This piece joins the inlet fitting to the body of a gas flow controller. Once a year it comes off, with the fitting still in it, so that the bore behind can be cleaned.

Measure from the pipe axis and the body's face. The body has four M4 threads, 5.3 mm deep, at ±12.5 mm across and ±7.3 mm up. An O-ring lies in its recess, 21 mm across, and loose rings of 15 mm bore must be kept in.

The fitting's 9/16-18 UNF stud is 9.5 mm long. Its 12 mm neck, 2.8 mm long, carries a 12 × 2 mm O-ring under a 16.8 mm collar. A 17 mm hexagon starts 4.5 mm outside the collar's seat.

A pipe can push 300 N sideways, 24 mm outside that seat. Proof pressure is 0.6 MPa, with dry gas at -10 to 60 °C. The mounting plate is 12 mm below the axis and the case 12 mm above. We need 4,000 a year.

The flange must seal on both faces, stand a pushed pipe and come off with its fitting. I mill it from 316L bar, 37 × 23.6 × 10 mm. At 10 mm thick it takes the whole 9.5 mm stud. A height of 24 mm would fill the whole space between plate and case, with no play to slide it out. So it is 23.6 mm high, which leaves 0.2 mm on each side.

The fitting's O-ring sits in a 15 mm counterbore, 2.8 mm deep. That leaves 1.5 mm for the 2 mm cord, a 25% squeeze, and the mouth widens to 15.6 mm to ease it in. The back is flat and closes metal to metal. Its 14.29 mm thread is narrower than the loose rings' bore, so they bear fully.

Four M4 × 10 socket screws sink into 7.6 mm counterbores, whose inner edges lie 10.7 mm from the axis. The hexagon's corners reach 9.8 mm, so a key gets past.

The pipe's push is 300 N × 34 mm = 10,200 N·mm at the joint. About the lower edge, with the height at 23.6 mm, each upper screw takes 10,200 × 19.1 ÷ (2 × (19.1² + 4.5²)) ≈ 253 N. Proof pressure adds 0.6 × 346 ÷ 4 = 52 N.

The part in CadQuery (millimetres):

```python
"""Inlet flange.

The origin is on the pipe axis, at the outer face where the fitting's collar seats.
z points out along the pipe; the body's face is at z = -10.
"""

import cadquery as cq

WIDTH = 37
CLEAR = {3: 3.4, 4: 4.5}
FLANGE_T, BODY_H = 10, 24
FLANGE_H = BODY_H - 0.4  # 0.2 clear of the mounting plate and of the case, to slide out
AXIS_Z = BODY_H / 2
FLANGE_SCREWS = [(y, AXIS_Z + z) for y in (-12.5, 12.5) for z in (-7.3, 7.3)]
COUNTERBORE_D, COUNTERBORE_H = 7.6, 4.2
STUD_D = 14.29
NECK_L = 2.8
PORT_GLAND_D = 15
PORT_MOUTH = 15.6

flange = (
    cq.Workplane("XY")
    .rect(WIDTH, FLANGE_H)
    .extrude(-FLANGE_T)
    .faces(">Z")
    .workplane(origin=(0, 0, 0))
    .cskHole(PORT_GLAND_D, PORT_MOUTH, 60, depth=NECK_L)
    .faces(">Z")
    .workplane(origin=(0, 0, 0))
    .hole(STUD_D)
    .faces(">Z")
    .workplane(origin=(0, 0, 0))
    .pushPoints([(y, z - AXIS_Z) for y, z in FLANGE_SCREWS])
    .cboreHole(CLEAR[4], COUNTERBORE_D, COUNTERBORE_H)
)

result = flange
```
